On the left of a toy armoured car's bonnet sits a sloping armour plate that widens from the nose toward the cabin. It belongs to the common brick system, with 3.2 mm plates on an 8 mm pitch.

- It presses onto two studs, 4.8 mm across and 1.7 mm high. The forward stud is the datum; the other is 8 mm aft.
- A beam along the car's middle has its face 4.1 mm inboard of the stud row.
- In other builds it also meets a stud 8 mm ahead of the datum, and a second row 8 mm outboard, with studs level with the datum and 8 mm aft. It must lie flat on all of them.
- Builders stack more bricks on top.
- It should stay on in normal play and come off by hand.
- 50,000 a year are needed.

ABS holds the few hundredths of a millimetre on which stud grip depends, and moulding is the only sensible way to make a small plate in this number.

The plate is 23.8 mm long, centred on the datum. Its inboard edge is straight, 3.9 mm from the stud row, so it clears the beam by 0.2 mm. The outboard edge runs from 3.9 mm at the nose to 11.9 mm aft, a slant of about 19°.

Underneath, a channel 4.76 mm wide grips the 4.8 mm studs, with two 3.22 mm pegs between the three places. The roof is 1.2 mm thick, which leaves 2.0 mm of depth for studs 1.7 mm high.

Two notches, also 4.76 mm wide, open through the slanted edge over the second row, so the plate lies flat there; the aft one also grips its stud. Three studs on top carry on the grid.

The part in build123d (millimetres):

```python
"""Left wedge plate. Three by two, about its middle stud, with two notches under the slanted edge."""

import functools
from build123d import *

PITCH = 8
BEAM_T = 7.8
FACE = BEAM_T / 2
DRAFT = 0.7
STUD_D, STUD_H, STUD_SEAT, TUBE_D, TUBE_BORE, PEG_D = 4.8, 1.7, 4.76, 6.56, 4.76, 3.22
PLATE_H = 3.2
BRICK_GAP = 0.1
BRICK_ROOF = 1.2
WEDGE_NOTCHES = [(0, -PITCH), (PITCH, -PITCH - 0.8)]
LOW = (Align.CENTER, Align.CENTER, Align.MIN)


def studs(places, z):
    with BuildSketch(Plane.XY.offset(z)) as circles:
        with Locations(*places):
            Circle(STUD_D / 2)
    extrude(circles.sketch, amount=STUD_H)


def stud_grid(nx, ny):
    return [(PITCH * (i - (nx - 1) / 2), PITCH * (j - (ny - 1) / 2)) for i in range(nx) for j in range(ny)]


@functools.cache
def brick_room(nx, ny, height):
    """The hollow under a brick, less the tubes or pegs that grip the studs below."""
    with BuildPart() as room:
        with BuildSketch():
            Rectangle(PITCH * (nx - 1) + STUD_SEAT, PITCH * (ny - 1) + STUD_SEAT)
            if nx > 1 and ny > 1:
                with Locations(*stud_grid(nx - 1, ny - 1)):
                    Circle(TUBE_D / 2, mode=Mode.SUBTRACT)
                    Circle(TUBE_BORE / 2)
            elif nx > 1:
                with Locations(*stud_grid(nx - 1, 1)):
                    Circle(PEG_D / 2, mode=Mode.SUBTRACT)
        extrude(amount=height - BRICK_ROOF, taper=DRAFT if height > PLATE_H else 0)
    return room.part


def handed(piece, side, about=Plane.XZ):
    """The left-hand piece for side -1, its mirror image for side 1."""
    return piece if side < 0 else piece.mirror(about)


side = -1

end = 1.5 * PITCH - BRICK_GAP
with BuildPart() as plate:
    with BuildSketch():
        Polygon((end, FACE), (-end, FACE), (-end, -FACE), (end, -end), align=None)
    extrude(amount=PLATE_H, taper=DRAFT)
    add(brick_room(3, 1, PLATE_H), mode=Mode.SUBTRACT)
    with Locations(*WEDGE_NOTCHES):
        Box(STUD_SEAT, STUD_SEAT + 1.6, PLATE_H - BRICK_ROOF, align=LOW, mode=Mode.SUBTRACT)
    studs(stud_grid(3, 1), PLATE_H)

result = handed(plate.part, side)
```
